- Separates a small circuit board from the enamelled coil ends it lies on, inside a 36 V wheel motor.
- Radii are from the motor's axis. The board is an arc from radius 20.6 to 29.8, 144° long, with soldered wire pads at radius 22.7.
- Coil ends lie under it out to radius 29.4.
- Sensor legs come up in rows of three, 1.27 apart and centred between two coils, and through the board, where they are soldered, at radius 28.3; each is 0.4 thick, and they are already in place when this part goes on.
- Turning ribs pass 5.1 above the coil ends. The board takes 1, and its solder and cords need about 1 more.
- The coils run at about 110 °C, and vibrate with the wheel.
- 20,000 a year.

Enamel alone shouldn't be trusted under solder points that vibrate, so a solid layer goes between. It is polyester laminate of class F (155 °C), 0.5 thick: stiff enough to bridge from coil to coil, and small against the 5.1 mm of height. A flat arc is cut in one stroke on a steel-rule die.

The inner edge is at radius 20.4 and the arc is 150° long, so the strip shows 0.2 inside the board and 3° past each end. No board edge there can touch a coil.

The outer edge stops at 27.2. That keeps it 0.9 clear of the sensor legs, so it drops in without slots or holes. Beyond it the board overhangs the coils with the strip's thickness as an air gap. The legs' solder is out there too. The outer two legs of each row stand over the sides of the coils, but the coil ends are round and fall away there, so their solder is still more than 1 mm from any wire. The corners are rounded to 1 mm.

The model, in CadQuery:

```python
"""Insulating strip."""

import math

import cadquery as cq

BOARD_R = 1
STRIP_IN, STRIP_OUT, STRIP_ARC, STRIP_T = 20.4, 27.2, 150, 0.5


def arc_strip(inside, outside, arc, radius, thickness):
    c, s = math.cos(math.radians(arc / 2)), math.sin(math.radians(arc / 2))
    return (
        cq.Workplane("XY")
        .moveTo(outside * c, -outside * s)
        .threePointArc((outside, 0), (outside * c, outside * s))
        .lineTo(inside * c, inside * s)
        .threePointArc((inside, 0), (inside * c, -inside * s))
        .close()
        .extrude(thickness)
        .edges("|Z")
        .fillet(radius)
    )


result = arc_strip(STRIP_IN, STRIP_OUT, STRIP_ARC, BOARD_R, STRIP_T)
```
